- Closes the filling hole of a robot mop's water tank. The owner opens it by hand, often with wet fingers, and must not lose it.
- Datum: the centre of the filling hole; x along the recess.
- Hole: 16 mm, in a plate 1.8 mm thick.
- The plate lies 1.5 mm below the tank's top. Only 0.5 mm is free above that top when the tank slides into the robot.
- A second hole, 3 mm, at x −30 mm, can hold the plug captive. It goes through the same plate and opens into the tank too.
- A scoop for a fingertip, 16 mm wide and 6 mm deep, runs from x 13 to 34 mm.
- The tank is 48 mm deep inside. A pump draws up to 30 ml/min, so air must get in, but water should not run out when the tank is turned over.
- Tap water, room temperature.
- 100,000 a year.

The plug must seal, bend and stay attached, so one soft piece does all three. Silicone stands water and repeated bending. It is compression moulded, and its low beads strip from the mould without slides.

The flat top is 1.5 mm thick and lies flush, so it clears the robot. A skirt 16.2 mm across is squeezed in the 16 mm hole. Below the plate a bead stands 0.4 mm outside the hole's edge; ramps on both sides let it snap in and pull out. The skirt is hollow, so it gives easily.

A tab 12 mm wide reaches x 21 mm and leaves 13 mm of the scoop open for a fingertip. On the other side a 5 mm strap ends in a barbed stud for the 3 mm hole. The stud must seal that hole too. Its barb lies 0.05 mm clear of the plate, so past a neck of 3 mm water could seep out when the tank is turned over. The neck is therefore 3.3 mm across, and the hole squeezes it by 0.3 mm.

Air enters through a 0.6 mm hole. On water-repellent silicone, surface tension there holds up to 4 × 0.072/0.0006 = 480 Pa, or 49 mm of water. That is barely the tank's depth, so it needs a leak test.

The model, in CadQuery:

```python
"""Fill plug."""

import cadquery as cq

LID_T = 1.8
FILL_D = 16
FILL_TAB = 21
TETHER = 30
STUD_D = 3


def spun(*profile, centre=(0, 0)):
    """A profile of (radius, z), revolved about an upright axis."""
    return (
        cq.Workplane("XZ", origin=(*centre, 0))
        .polyline(profile)
        .close()
        .revolve(360, (0, 0, 0), (0, 1, 0))
    )


PLUG_T = 1.5

r, stud, under = FILL_D / 2, STUD_D / 2, -LID_T - 0.05

# Flange, pull tab, tether and the head of the tether's stud.
flange = cq.Workplane("XY").circle((FILL_D + 5) / 2).extrude(PLUG_T)
tab = (
    cq.Workplane("XY")
    .box(FILL_TAB, 12, PLUG_T, centered=(False, True, False))
    .edges("|Z")
    .fillet(3)
)
tether = (
    cq.Workplane("XY")
    .center(-TETHER / 2, 0)
    .rect(TETHER, 5)
    .extrude(PLUG_T)
)
head = cq.Workplane("XY").center(-TETHER, 0).circle(4).extrude(PLUG_T)
plug = flange.union(tab).union(tether).union(head)

# a low bead, ramped both ways
plug = plug.union(
    spun(
        (r - 1.8, 0),
        (r - 1.8, -4.5),
        (r - 0.5, -4.5),
        (r + 0.4, -2.6),
        (r + 0.1, under),
        (r + 0.1, 0),
    )
)

# its neck is squeezed in the hole, to seal it
plug = plug.union(
    spun(
        (0, 0),
        (0, -4.5),
        (stud - 0.5, -4.5),
        (stud + 0.6, under - 0.4),
        (stud + 0.6, under),
        (stud + 0.15, under),
        (stud + 0.15, 0),
        centre=(-TETHER, 0),
    )
)

# lets air in as the tank empties; whether it holds the water back needs a leak test
plug = plug.cut(cq.Workplane("XY").circle(0.6 / 2).extrude(PLUG_T))

result = plug
```
